This box turns with the tilt shaft of a camera head, carries the camera's bracket and houses three cable sockets. With x along the tilt axis from the pan axis, a 20 mm shaft with a 4 mm key on its upper side ends in it, clamped between a 25 mm collar at x = 11 and a 30 mm washer at x = 21.5; the bracket's two M4 screws enter a face 39.5 mm above the axis, at x = 40.5 and 45 apart; a socket panel lies at y = -30.7, with M3 screws at y = -10, 21 above and below the axis; a lid closes the outer end, short of the camera at x = 64; two limit straps, 1.9 mm thick, 9 wide and 86 degrees long, slide on a 52 mm round at x = 14 under M3 screws at each side, and at full travel their tails must rest against the box 151 degrees from its top; and a fixed 4 mm pin at radius 24.5 on the +Y side, reaching x = 5.5, must stop it after 63 degrees either way. Proof load is 120 N at x = 105; 3,000 a year.

Box, hub and stops make one die casting in A380, drawn along the tilt axis; the hub's seat is then faced, bored and broached.

The box is 64 × 79 mm and ends at x = 52. It is a channel: a back and two walls, 3.2 mm thick at the back and 2 at the outer end, open at both sides for the socket panel and the lid.

The load decides the back. At 85 mm from it, 120 N makes 10 N m, and a plain back 2.5 mm thick and 64 wide would see about 150 MPa, close to yield. So a gusset 4 mm wide and 8 high leads from the upper wall across the hub's rim, and the roots are filleted. A proof test must confirm it.

The hub is a hollow 52 mm round for the straps, with a lip on the box that holds them down. A gap 5 mm deep in its rim lets the pin pass, and its ends are the fixed stops at 63 degrees. Notches in the upper and lower walls let cables out.

CAD program (CadQuery, mm):

```python
"""Tilt box."""

import math
import cadquery as cq

TILT_TRAVEL = 60
DRAFT, CORE_DRAFT, ROOT_R = 0.7, 1.5, 0.6  # die castings: draft outside and inside, and inside corners
HUB_D, HUB_X, HUB_GAP = 52, 1.5, 5
STRAP_T = 1.9
STRAP_X = 14
STRAP_ARC = 86
GUIDE_H, GUIDE_T, GUIDE_GAP, GUIDE_ARC = 2, 2, 0.2, 80  # the lip that holds the straps down on the hub
BOX_X0, BOX_X1, BOX_W, BOX_H = 19, 52, 64, 79
BOX_WALL = 3.2
BOX_BACK, INNER_BOSS_D, PLATE_SCREW = 2.5, 29, (-10, 21)
NOTCH_W, NOTCH_DEPTH, NOTCH_H = 10, 5.5, 11.5
GUSSET_W, GUSSET_H, GUSSET_TOE, GUSSET_KNEE = 4, 8, 16.5, 31  # toe and knee from the axis
BRACKET_SCREW_X, BRACKET_PITCH = 40.5, 45
LID_T = 1.21
SHAFT_D = 20
KEY_W = 4
SEAT_L, PLAY = 10.5, 0.02
HUB_KEYWAY = KEY_W + PLAY
LEVER_TRIP = 3.2
OVERRUN = 3
PIN_D, PIN_R = 4, 24.5
FINGER_R, FINGER_TIP_W = 28.4, 8  # inner face, and width at the tip
STRAP_ANGLE = TILT_TRAVEL - LEVER_TRIP + math.degrees(math.atan(FINGER_TIP_W / 2 / FINGER_R))  # from the top of the box to a tab
PITCH = {3: 0.5, 4: 0.7}


def polar(r, angle):
    return (r * math.cos(math.radians(angle)), r * math.sin(math.radians(angle)))


def slope(angle):
    return math.tan(math.radians(angle))


def rectangle(width, height, at=(0, 0), radius=0):
    wire = cq.Workplane("XY").center(*at).rect(width, height).val()
    return wire.fillet2D(radius, wire.Vertices()) if radius else wire


def drafted(plane, wire, height, taper):
    """A prism that rises from the plane and narrows by the taper, with sharp corners kept sharp."""
    top = wire.offset2D(-height * slope(taper), "intersection")[0].moved(cq.Location((0, 0, height)))
    return cq.Solid.makeLoft([wire, top]).moved(plane.location)


def sector(inside, outside, half, inset=0):
    """Part of a ring, half degrees to each side of +X, with all its sides moved in by the inset."""
    inner, outer = inside + inset, outside - inset
    inner_half = half - math.degrees(math.asin(inset / inner))
    outer_half = half - math.degrees(math.asin(inset / outer))
    return (
        cq.Workplane("XY")
        .moveTo(*polar(inner, -inner_half))
        .lineTo(*polar(outer, -outer_half))
        .threePointArc((outer, 0), polar(outer, outer_half))
        .lineTo(*polar(inner, inner_half))
        .threePointArc((inner, 0), polar(inner, -inner_half))
        .close()
        .val()
    )


def drafted_sector(plane, inside, outside, half, height, taper):
    foot = sector(inside, outside, half)
    top = sector(inside, outside, half, height * slope(taper)).moved(cq.Location((0, 0, height)))
    return cq.Solid.makeLoft([foot, top]).moved(plane.location)


def post(foot, along, d, height, draft=CORE_DRAFT):
    """A drafted round boss or cored hole, d across at its foot."""
    return cq.Solid.makeCone(d / 2, d / 2 - height * slope(draft), height, cq.Vector(foot), cq.Vector(along))


def lathe(profile, plane):
    """Revolves a list of (diameter, z) about the plane's Z."""
    section = cq.Workplane("XZ").polyline([(d / 2, z) for d, z in profile]).close()
    return section.revolve(360, (0, 0, 0), (0, 1, 0)).val().moved(plane.location)


def tapped(at, along, size, length, through=False):
    """A drilled hole, depth to the drill's point, with its thread at the major diameter."""
    depth = length + (3.6 if through else 2.4)
    thread = length + 1.4 * through
    core = size - PITCH[size]
    profile = [(0, -0.2), (size, -0.2), (size, thread), (core, thread), (core, depth - 0.3 * core), (0, depth)]
    return lathe(profile, cq.Plane(at, normal=along))


KEYWAY_REACH = SHAFT_D / 2 + KEY_W / 2 + 0.2
BOX_IN = BOX_X0 + BOX_BACK
LID_X = BOX_X1 - LID_T
BOX_SEAT = cq.Plane((BOX_IN, 0, 0), (0, 0, 1), (-1, 0, 0))
BOX_TOP = cq.Plane((BOX_X0, 0, BOX_H / 2), (1, 0, -slope(DRAFT)), (slope(DRAFT), 0, 1))
BRACKET_SCREWS = [BOX_TOP.toWorldCoords((BRACKET_SCREW_X - BOX_X0, s * BRACKET_PITCH / 2, 0)) for s in (1, -1)]
HUB_DRAFT = 0.7
BOX_HOLES = [
    *[tapped(at, BOX_TOP.zDir * -1, 4, 7.5, through=True) for at in BRACKET_SCREWS],
    *[tapped((STRAP_X, s * HUB_D / 2, 0), (0, -s, 0), 3, 7.8, through=True) for s in (1, -1)],
    *[tapped((BOX_IN, PLATE_SCREW[0], s * PLATE_SCREW[1]), (-1, 0, 0), 3, 6.5) for s in (1, -1)],
]

out, back, wall = (1, 0, 0), (-1, 0, 0), BOX_H / 2 - BOX_WALL
outer_face = cq.Plane.named("YZ", (BOX_X0, 0, 0))
floor = cq.Plane.named("YZ", (BOX_IN, 0, 0))
notch_foot = cq.Plane.named("YZ", (BOX_X1 - NOTCH_DEPTH, 0, 0))

box = cq.Workplane(obj=drafted(outer_face, rectangle(BOX_W, BOX_H, radius=1.2), BOX_X1 - BOX_X0, DRAFT))
box = box.cut(drafted(floor, rectangle(BOX_W + 10, 2 * wall), BOX_X1 - BOX_X0, -CORE_DRAFT))

for s in (1, -1):  # pads for the bracket screws
    pad = rectangle(8.4, 7.2, (s * BRACKET_PITCH / 2, wall - 0.8), 1.5)
    box = box.union(drafted(floor, pad, BRACKET_SCREW_X + 5 - BOX_IN, CORE_DRAFT))

for s in (1, -1):  # cable notches, with a rib at each side that the lid rests on
    for y in (1, -1):
        rib = rectangle(3.2, 10.6, (y * (NOTCH_W / 2 + 1), s * (wall - 3.4)))
        box = box.union(drafted(floor, rib, LID_X - BOX_IN, CORE_DRAFT))
    sill = rectangle(NOTCH_W + 1, 4.6, (0, s * (wall - 0.5)))
    box = box.union(drafted(floor, sill, BOX_X1 - NOTCH_DEPTH - BOX_IN, CORE_DRAFT))
    notch = rectangle(NOTCH_W, 2 * NOTCH_H + 2, (0, s * BOX_H / 2))
    box = box.cut(drafted(notch_foot, notch, NOTCH_DEPTH, -2))

# a gusset leads the camera's load from the top wall across the hub's rim
gusset = [
    rectangle(GUSSET_W - 2 * height * slope(CORE_DRAFT), wall - start, (0, (wall + start) / 2)).moved(cq.Location((0, 0, height)))
    for height, start in ((0, GUSSET_TOE), (GUSSET_H, GUSSET_KNEE))
]
box = box.union(cq.Solid.makeLoft(gusset, True).moved(floor.location))

hub_l = BOX_X0 - HUB_X
box = (
    box.union(post((BOX_X0, 0, 0), back, HUB_D, hub_l, HUB_DRAFT))
    .cut(post((HUB_X, 0, 0), out, HUB_D - 5.4, hub_l, 2.5))
    .union(post((BOX_X0, 0, 0), back, INNER_BOSS_D, SEAT_L - BOX_BACK, 2))
)
for s in (1, -1):  # bosses for the screws of the straps and of the socket panel
    box = box.union(post((BOX_X0, s * (HUB_D / 2 - 4.1), 0), back, 7.4, 9, 2))
    box = box.union(post((BOX_X0, PLATE_SCREW[0] * 0.94, s * PLATE_SCREW[1] * 0.94), back, 7.8, 8.5, 2))

# the stop pin runs in this gap
reach = TILT_TRAVEL + OVERRUN + math.degrees(math.asin(PIN_D / 2 / PIN_R))
gap = cq.Wire.makePolygon(
    [cq.Vector(*p) for p in ((0, 0), polar(40, -reach), (40, -40), (40, 40), polar(40, reach))], close=True
)
box = box.cut(drafted(cq.Plane((HUB_X + HUB_GAP, 0, 0), (0, 1, 0), back), gap, HUB_GAP, -3))

# the inside corners where the hub and the bosses rise from the back, and those around the floor
rim = HUB_D / 2 + 1
box = box.edges(
    cq.selectors.BoxSelector((BOX_X0 - 0.1, -rim, -rim), (BOX_X0 + 0.1, rim, rim), boundingbox=True)
).fillet(ROOT_R)
box = box.edges(
    cq.selectors.BoxSelector((BOX_IN - 0.1, 1 - BOX_W / 2, -wall - 1), (BOX_IN + 0.1, BOX_W / 2 - 1, wall + 1))
).fillet(ROOT_R)

# the lip over the straps, and the lug that their tails meet at full travel
lip = HUB_D / 2 + STRAP_T + GUIDE_GAP
lip_foot = cq.Plane((BOX_X0, 0, 0), (0, 0, 1), back)
lug_foot = cq.Plane((BOX_X0, 0, 0), (0, 0, -1), back)
box = box.union(drafted_sector(lip_foot, lip, lip + GUIDE_T, GUIDE_ARC, GUIDE_H, 2))
box = box.union(drafted_sector(lug_foot, HUB_D / 2 - 1, lip + 1, 180 - STRAP_ANGLE - STRAP_ARC, GUIDE_H, 2))

# the shaft's seat and its keyway
seat = [(0, -1), (SHAFT_D, -1), (SHAFT_D, SEAT_L - 0.5), (SHAFT_D + 1, SEAT_L), (0, SEAT_L)]
box = box.cut(lathe(seat, BOX_SEAT))
box = box.cut(cq.Workplane(BOX_SEAT).box(KEYWAY_REACH, HUB_KEYWAY, SEAT_L, centered=(False, True, False)))

for hole in BOX_HOLES:
    box = box.cut(hole)

result = box
```
